Housing for a three-jaw air gripper, damp workshops, 2,000 a year. Millimetres; heights from the mounting face. Three jaws slide radially, 120° apart: foot 14 by 5.97, sole at 30.53, rib 7.97 wide. Each finger pushes 104 N at height 74. A 31.9 piston works from 5.6 to 20.8 at 0.7 MPa; its 9.97 stem, sealed by a 10x1.5 O-ring, carries a head with three arms 5.6 wide, radius 13, between 28.3 and 39.5. A 31.9 cap with a 33.9x1 flange rests at 3.5 on a 34x1.5 retaining ring. A 27x1 cover ends flush at 41, with M2 screws at radius 10.75 between jaws. The wrist plate has a 34 spigot, and M4 fixings on a 44 circle with a 3 mm dowel 30° from one; fixings must work from either side. M5 fittings and round 4 mm switches attach outside. Stem side load: 480 N. Room: 60 diameter.

The switches need undercut grooves along the outside. At 2,000 a year a grooved extrusion in 6061-T6 is cheaper than milling them, so they run straight through: 4.3 mm round with a 3.7 mm mouth.

The sawn blank is turned from both ends, milled, honed and hard anodised. The coat lets the jaws slide without liners. It narrows every slot and bore by 0.03 mm, so the rib slots are cut 8.03 wide and the cylinder 32.04.

A 52 mm outside leaves 1.75 mm beyond the 4.5 mm bolt holes, and 3.7 mm remains between them and the cylinder. These holes take bolts from the jaw side; three M4 threads under the jaws take bolts from the plate.

The 7 mm partition guides the stem on both sides of its seal. Pockets 7 mm wide below the slots let the arms of the head sink. A 20° ramp at the cylinder's mouth lets the O-rings enter uncut.

The model, in FreeCAD:

```python
"""Body."""

import FreeCAD as App
import Part
from FreeCAD import Vector
from math import cos, radians, sin, tan

STROKE = 4.2                    # leaves each jaw its rated 4 after the cams' play and the coats
JAW_ANGLES = (0, 120, 240)
FLANK_ANGLES = tuple(a + 60 for a in JAW_ANGLES)
PITCH = {2: 0.4, 4: 0.7, 5: 0.8}
DRILL_POINT = 140
THREAD_SINK = 1.1               # countersink of a tapped hole, times its size
LEAD = 0.3                      # lead-in chamfers and broken edges
SEAL_LEAD, SEAL_LEAD_ANGLE = 1.2, 20    # ramps that O-rings pass, to ISO 3601-2
HARD_COAT = 0.03                # on the body; half of it grows out of each face, so slots and bores are cut that much larger
BODY_D, BODY_H = 52, 41
TOP_CHAMFER = 1.5
FLANK_R, FLANK_SLOPE = 17.5, 48                 # each sloping flank starts at this radius
BOLT_R = 22                                     # mounting circle of 44, front and rear
BOLT_HOLE_D, BOLT_SEAT_W, BOLT_SEAT_Z = 4.5, 8, 31.5    # for ISO 4762 M4 from the jaw side
REAR_THREAD, REAR_THREAD_L, REAR_DRILL_L = 4, 8, 10
PIN_D, PIN_L, PIN_ANGLE = 3, 3, 150             # 3 H9, for an ISO 2338 dowel
PIN_DRILL_D, PIN_DRILL_L = 2.8, 3.6
SWITCH_FLANKS = (300, 60)
SWITCH_SPREAD = 20
SWITCH_ANGLES = tuple(a + s * SWITCH_SPREAD for a in SWITCH_FLANKS for s in (-1, 1))
SWITCH_R, SWITCH_D = 22, 4.3                    # takes a round 4 mm cylinder switch
SWITCH_MOUTH, SWITCH_FLARE_R = 3.7, 24.9
OPEN_PORT = (200, 9)                            # angle, height
CLOSE_PORT = (160, 20.5)
PORT_SPOT_D, PORT_FACE_R = 10, 25.3
PORT_THREAD = 5
PORT_THREAD_L, PORT_DRILL_L = 5, 6.4
ORIFICE_D = 1.5
BORE_D, STEM_BORE_D = 32, 10                    # both H7
MOUTH_D = 34                                    # H9 centring recess, for the adapter's spigot
H7_MIDDLE, H9_MIDDLE = 0.01, 0.03               # the coated bores lie this far above their nominal sizes
BORE_CUT_D, STEM_BORE_CUT_D = BORE_D + H7_MIDDLE + HARD_COAT, STEM_BORE_D + H7_MIDDLE + HARD_COAT
MOUTH_CUT_D = MOUTH_D + H9_MIDDLE + HARD_COAT
RING_Z, RING_T = 2, 1.5
RING_GROOVE_D, RING_GROOVE_W = 35.8, 1.7        # once coated, the 35.7 H12 x 1.6 H13 of DIN 472
CAP_Z = RING_Z + RING_T
CAP_FLANGE_T = 1                                # between ring and shoulder; a reversed cap stands out and blocks the ring
CAP_END_PLAY = 0.2                              # lets the ring snap in
CAP_FLOOR_T = 2.1
SHOULDER_Z = CAP_Z + CAP_FLANGE_T + CAP_END_PLAY
PISTON_H = 11
PISTON_Z = CAP_Z + CAP_FLOOR_T + STROKE
BORE_TOP = PISTON_Z + PISTON_H
PARTITION_T = 7                                 # the stem's bearing; the thrust of a single cam passes through it
GUIDE_LAND = 3.7                                # its long land, on the clean, greased side of the seal
CHAMBER_Z = BORE_TOP + PARTITION_T
CHAMBER_D = 17
POCKET_W, POCKET_R = 7, 12                      # room for the toe of a cam
STEM_GROOVE = (12.65, 2)
STEM_SEAL_Z = BORE_TOP + GUIDE_LAND + STEM_GROOVE[1] / 2
GUIDE_Z = 30.5                                  # floor of the T-slots
RIB_W, FOOT_W, FOOT_H = 8, 14, 6                # the rib is the 8 h9 finger face
SLOT_W, SLOT_H, SLOT_FOOT_W = RIB_W + HARD_COAT, FOOT_H + HARD_COAT, FOOT_W + 0.4
COVER_D, COVER_T = 27, 1
COVER_SEAT_D, COVER_Z = COVER_D + 0.6, BODY_H - COVER_T
SCREW_R = 10.75
SCREW = 2
SCREW_SINK_D = 2.8                              # in the body, clear of the head's cone
SCREW_THREAD_L, SCREW_DRILL_L = 5, 6
SEAL_RISE = SEAL_LEAD * tan(radians(SEAL_LEAD_ANGLE))


def polar(r, angle, z=0):
    return Vector(r * cos(radians(angle)), r * sin(radians(angle)), z)


def around(shape, angles):
    """Copies of a shape, turned about the z axis."""
    return [shape.rotated(Vector(0, 0, 0), Vector(0, 0, 1), a) for a in angles]


def polygon(points):
    return Part.Face(Part.makePolygon(points + [points[0]]))


def turned(profile):
    """A solid of revolution about the z axis, from (radius, height) points."""
    return polygon([Vector(r, 0, z) for r, z in profile]).revolve(Vector(0, 0, 0), Vector(0, 0, 1), 360)


def round_slot(x1, x2, width, z, height):
    """A round-ended slot along x, between the centres of its ends."""
    r = width / 2
    edges = [
        Part.LineSegment(Vector(x1, -r, z), Vector(x2, -r, z)),
        Part.Arc(Vector(x2, -r, z), Vector(x2 + r, 0, z), Vector(x2, r, z)),
        Part.LineSegment(Vector(x2, r, z), Vector(x1, r, z)),
        Part.Arc(Vector(x1, r, z), Vector(x1 - r, 0, z), Vector(x1, -r, z)),
    ]
    return Part.Face(Part.Wire([e.toShape() for e in edges])).extrude(Vector(0, 0, height))


def point_length(d):
    return d / 2 / tan(radians(DRILL_POINT / 2))


def port_plane(port):
    """The spot face of an air port, its normal pointing out of the body."""
    angle, z = port
    return App.Placement(polar(PORT_FACE_R, angle, z), App.Rotation(Vector(0, 0, 1), polar(1, angle)))


def tapped_hole(d, thread_l, drill_l, sink_d=None):
    """A blind thread from z = 0 down, with its countersink and the tap drill's point."""
    core, sink = (d - PITCH[d]) / 2, ((sink_d or THREAD_SINK * d) - d) / 2
    return turned([(0, 0), (0, -drill_l - point_length(2 * core)), (core, -drill_l), (core, -thread_l),
                   (d / 2, -thread_l), (d / 2, -sink), (d / 2 + sink, 0)])


def switch_grooves():
    """The four round grooves with their flared mouths."""
    flare = 2.5
    half = SWITCH_MOUTH / 2
    flared = polygon([Vector(SWITCH_R, -half, 0), Vector(SWITCH_FLARE_R, -half, 0),
                      Vector(SWITCH_FLARE_R + flare, -half - flare, 0), Vector(SWITCH_FLARE_R + flare, half + flare, 0),
                      Vector(SWITCH_FLARE_R, half, 0), Vector(SWITCH_R, half, 0)]).extrude(Vector(0, 0, BODY_H))
    groove = Part.makeCylinder(SWITCH_D / 2, BODY_H, Vector(SWITCH_R, 0, 0)).fuse(flared)
    return around(groove, SWITCH_ANGLES)


outer, mouth, bore, stem = BODY_D / 2, MOUTH_CUT_D / 2, BORE_CUT_D / 2, STEM_BORE_CUT_D / 2
ring_top = RING_Z + RING_GROOVE_W
seal_low, seal_high = STEM_SEAL_Z - STEM_GROOVE[1] / 2, STEM_SEAL_Z + STEM_GROOVE[1] / 2
grooves = switch_grooves()
screw_hole = tapped_hole(SCREW, SCREW_THREAD_L, SCREW_DRILL_L, SCREW_SINK_D)
rear_hole = tapped_hole(REAR_THREAD, REAR_THREAD_L, REAR_DRILL_L)
port_hole = tapped_hole(PORT_THREAD, PORT_THREAD_L, PORT_DRILL_L)

# cap seat, cylinder, partition, wedge chamber and cover seat
body = turned([(outer - LEAD, 0), (outer, LEAD), (outer, BODY_H - TOP_CHAMFER), (outer - TOP_CHAMFER, BODY_H),
               (COVER_SEAT_D / 2, BODY_H), (COVER_SEAT_D / 2, COVER_Z), (CHAMBER_D / 2 + LEAD, COVER_Z),
               (CHAMBER_D / 2, COVER_Z - LEAD), (CHAMBER_D / 2, CHAMBER_Z), (stem + LEAD, CHAMBER_Z), (stem, CHAMBER_Z - LEAD),
               (stem, seal_high), (STEM_GROOVE[0] / 2, seal_high), (STEM_GROOVE[0] / 2, seal_low), (stem, seal_low),
               (stem, BORE_TOP + LEAD), (stem + LEAD, BORE_TOP), (bore, BORE_TOP),
               (bore, SHOULDER_Z + SEAL_LEAD), (bore + SEAL_RISE, SHOULDER_Z), (mouth, SHOULDER_Z),
               (mouth, ring_top), (RING_GROOVE_D / 2, ring_top), (RING_GROOVE_D / 2, RING_Z),
               (mouth, RING_Z), (mouth, LEAD), (mouth + LEAD, 0)])
body = body.cut(grooves)

# sloping flanks
run = outer + 1 - FLANK_R
flank = polygon([Vector(FLANK_R, -outer, BODY_H), Vector(FLANK_R + run, -outer, BODY_H - run * tan(radians(FLANK_SLOPE))),
                 Vector(FLANK_R + run, -outer, BODY_H)]).extrude(Vector(0, 2 * outer, 0))
body = body.cut(around(flank, FLANK_ANGLES))

# T-slots, and the pockets under them into which the cams sink
lip = GUIDE_Z + SLOT_H
half = [(SLOT_FOOT_W / 2, GUIDE_Z), (SLOT_FOOT_W / 2, lip), (SLOT_W / 2 + LEAD, lip), (SLOT_W / 2, lip + LEAD), (SLOT_W / 2, BODY_H)]
t_slot = polygon([Vector(0, y, z) for y, z in half]
                 + [Vector(0, -y, z) for y, z in reversed(half)]).extrude(Vector(outer + 1, 0, 0))
for tool in around(t_slot, JAW_ANGLES):
    body = body.cut(tool)
pocket = round_slot(0, POCKET_R, POCKET_W, CHAMBER_Z, GUIDE_Z - CHAMBER_Z)
for tool in around(pocket, JAW_ANGLES):
    body = body.cut(tool)

# front mounting: bolt seats, open to the outside, and through holes
bolt_seat = round_slot(BOLT_R, BOLT_R + BOLT_SEAT_W, BOLT_SEAT_W, BOLT_SEAT_Z, BODY_H - BOLT_SEAT_Z)
body = body.cut(around(bolt_seat, FLANK_ANGLES))
for a in FLANK_ANGLES:
    body = body.cut(Part.makeCylinder(BOLT_HOLE_D / 2, BODY_H, polar(BOLT_R, a)))
    body = body.cut(Part.makeCone(BOLT_HOLE_D / 2 + LEAD, BOLT_HOLE_D / 2, LEAD, polar(BOLT_R, a)))

# cover screws
body = body.cut([screw_hole.translated(polar(SCREW_R, a, COVER_Z)) for a in FLANK_ANGLES])

# rear mounting: threads and the pin hole
rear_hole = rear_hole.rotated(Vector(0, 0, 0), Vector(1, 0, 0), 180)
body = body.cut([rear_hole.translated(polar(BOLT_R, a)) for a in JAW_ANGLES])
pin = polar(BOLT_R, PIN_ANGLE)
body = body.cut(Part.makeCylinder(PIN_DRILL_D / 2, PIN_DRILL_L, pin))
body = body.cut(Part.makeCylinder(PIN_D / 2, PIN_L, pin))
body = body.cut(Part.makeCone(PIN_D / 2 + LEAD, PIN_D / 2, LEAD, pin))

# air ports
spot = Part.makeCylinder(PORT_SPOT_D / 2, 2)
orifice = Part.makeCylinder(ORIFICE_D / 2, PORT_FACE_R - bore + 1, Vector(0, 0, 0), Vector(0, 0, -1))
for port in (OPEN_PORT, CLOSE_PORT):
    for tool in (spot, port_hole, orifice):
        body = body.cut(tool.transformed(port_plane(port).toMatrix()))

result = body.removeSplitter()
Part.show(result)
```
